This coil carries a breaker pole's full current, 40 A continuously, and pulls a plunger when a short circuit starts. At 225 A it should give about 1,400 ampere-turns. All three poles together may lose only 20 W at 40 A, so keep its resistance low.

The coil's axis is upright. Heights are from the underside of its steel yoke.

- Bobbin: 9 mm tube, with a flange whose top is at 2.5 mm.
- Yoke: upper leg starts at 24 mm, web 7.95 mm left of the axis, 12.2 mm wide front to back.
- Case wall: 8 mm right.
- Supply: a flat copper tongue, top face at −7.5 mm, 5.9 to 9.3 mm behind the axis and 0.2 to 7.8 mm left.
- Outlet: an upright copper strip, back face 7.4 mm ahead, 3.5 to 7.9 mm right, from 20.7 to 24.5 mm high.
- Arc horn: the same strip's other end, upright behind the coil, front face 9.9 mm behind the axis, from −6 to 24.5 mm high. The lower end of the coil must not touch it, or the current bypasses the coil.

It sits in a closed case. Plan for 180,000 a year.

1,400 ampere-turns at 225 A means just over six turns. I use 6.25, because the quarter turn brings the wire out at the front, where it runs sideways along the outlet strip for about 4 mm.

The wire is copper, 2.65 mm thick. At a pitch of 2.92 mm the coil fills 20.9 of the 21.5 mm between flange and yoke. A 3 mm wire with the same gaps would need 23.4 mm. The length is 0.265 m, so the resistance is 0.0172 × 0.265 / 5.52 = 0.83 milliohm, and 40 A costs 1.3 W.

Turns lie only about 0.26 mm apart, so the coil is varnished; the ends stay bare for joining. The inside diameter is 9.5 mm, to slip over the bobbin.

The two straight ends don't follow the helix, and with a 2.8 mm wire at the same pitch and the same 14.8 mm outside diameter each would cut 0.03 mm into the next turn. Varnish couldn't part them there, and each short could cost a whole turn of the 6.25. The 2.65 mm wire leaves 0.12 mm at both places, and costs only 0.15 W more at 40 A.

The lower leg runs down 8 mm behind the axis, which clears the arc horn by 0.6 mm, and stands on the tongue. A bend with an inside radius of one wire diameter would come within 0.2 mm of the upper edge of the yoke's lower leg. The bare outlet end lies 0.22 mm under the yoke's upper leg, and if both touch, the yoke bridges the coil. The bend therefore has an inside radius of 1.7 mm, which soft copper takes; it clears the yoke by 0.5 mm. Coil and both ends are formed from one wire, so there is no joint between them.

CAD program (CadQuery, mm):

```python
"""Series coil."""

import cadquery as cq

TONGUE_U = 22.3
TONGUE_T = 2
LOWER_TONGUE = [(TONGUE_U, 1.7), (TONGUE_U, 15), (28.7, 15)]
SOLENOID = (34.6, 23.5)
# At this pitch the straight ends of a 2.8 mm wire would cut into the next turn
COIL_WIRE, COIL_R, COIL_PITCH, COIL_TURNS, COIL_START, COIL_LEG, COIL_BEND = 2.65, 6.075, 2.92, 6.25, 4.2, 8, 3.025
COIL_FOOT, COIL_TOP, COIL_TAIL = LOWER_TONGUE[1][1] + TONGUE_T / 2 - SOLENOID[1], COIL_START + COIL_TURNS * COIL_PITCH, 7.6


def coil_arc(diameter, radius, pitch, angle):
    """Part of a right-handed turn, from the x axis."""
    path = cq.Wire.makeHelix(pitch, pitch * angle / 360, radius)
    return cq.Workplane("XZ").moveTo(radius, 0).circle(diameter / 2).sweep(path, isFrenet=True)


r = COIL_R
leg_path = (
    cq.Workplane("YZ", origin=(-r, 0, 0))
    .moveTo(COIL_LEG, COIL_FOOT)
    .lineTo(COIL_LEG, COIL_START - COIL_BEND)
    .tangentArcPoint((COIL_LEG - COIL_BEND, COIL_START), relative=False)
    .lineTo(0, COIL_START)
)
leg = cq.Workplane("XY", origin=(-r, COIL_LEG, COIL_FOOT)).circle(COIL_WIRE / 2).sweep(leg_path)

quarter = coil_arc(COIL_WIRE, r, COIL_PITCH, 90).val()
turns = cq.Workplane("XY").newObject(
    [
        quarter.moved(cq.Location((0, 0, COIL_START + n * COIL_PITCH / 4), (0, 0, 1), 90 * (n + 2)))
        for n in range(int(4 * COIL_TURNS))
    ]
)

tail = cq.Workplane("YZ", origin=(0, -r, COIL_TOP)).circle(COIL_WIRE / 2).extrude(COIL_TAIL)

result = leg.union(turns).union(tail)
```
